Behind a 2 mm square sight hole in a contactor's front, a red flag must appear when the contact carrier moves 2.9 mm forward and vanish when it returns; we need 200,000 a year, flame retardant, for warm enclosures; only inertia loads it. It turns on a fixed 2 mm pin standing 3.8 mm out from a post, with the cover's wall 4.6 mm from that post; the hole's centre is 3.4 mm below the pin's axis and 3.5 mm from the post. The carrier's arm, 2.7 to 4.4 mm from the post, has its top 4.6 mm below the axis and at rest ends 0.9 mm in front of it; its slot, 2.3 mm wide and open upward, is centred 1.45 mm behind the axis at rest and bottoms 7.2 mm below it, and the room runs from 2.6 mm behind the axis to 6.6 mm in front.

The carrier moves straight and the flag must rise, so I make it a rocker. A 2 mm round knob, 5.7 mm below the pivot, sits in the carrier's slot and is driven both ways without a spring. The swing is 2 × atan(1.45 / 5.7) = 28.5 degrees.

At rest the vane's top edge lies 0.35 mm below the sight hole, so play in the slot and on the pin doesn't show red. Swung up, the vane covers the hole's full height and 1.8 mm of its 2 mm width. 

Vane, hub and knob are 4.2 mm wide, so the cover's wall keeps the flag on its pin. Spoke and tail are only 2.1 mm wide: they stay beside the sight hole, and the tail passes the carrier's arm.

Red flame-retardant PA6 needs no paint. Every outline runs along the pivot, so a two-part injection mould without slides is enough.

The model, in OpenSCAD:

```openscad
// Status flag.

$fn = 96;

WALL = 1.2;
PLAY = 0.2;
WINDOW_Z = 3.2;
SIGHT = 2;
STROKE = 2.9;
FLAG_Y = [11.9, 16.1];
FLAG_Z = 6.6;
FLAG_R = 6.4;
FLAG_TAIL = 5.7;
FLAG_PIN = 2;
FLAG_SWING = 2 * atan(STROKE / 2 / FLAG_TAIL);

width = FLAG_Y[1] - FLAG_Y[0];
edge = WINDOW_Z - SIGHT / 2 - 0.35 - FLAG_Z;
heel = 1.7;
toe = 3.8;
knob = [-STROKE / 2, -FLAG_TAIL];
eps = 0.01;

// Stands an XY profile up in XZ, from y = 0 to y = depth
module upright(depth)
    translate([0, depth, 0])
        rotate([90, 0, 0])
            linear_extrude(depth)
                children();

module flag() {
    difference() {
        union() {
            // The vane, which lies below the window until the contacts close; hub and knob
            upright(width) {
                intersection() {
                    circle(FLAG_R);
                    translate([heel, edge - FLAG_R])
                        square([toe - heel, FLAG_R]);
                }
                circle(FLAG_PIN / 2 + WALL);
                translate(knob)
                    circle(FLAG_PIN / 2);
            }
            // Spoke and tail, out of the window's sight
            upright(width / 2) {
                // The spoke's foot runs into the vane by eps
                polygon([
                    [0, 0], [heel, edge], [heel, edge - eps],
                    [toe, edge - eps], [toe, edge], [heel, 0]
                ]);
                translate(knob / 2)
                    rotate(-FLAG_SWING / 2)
                        square([WALL, FLAG_TAIL], center = true);
            }
        }
        translate([0, -eps, 0])
            upright(width + 2 * eps)
                circle((FLAG_PIN + PLAY) / 2);
    }
}

flag();
```
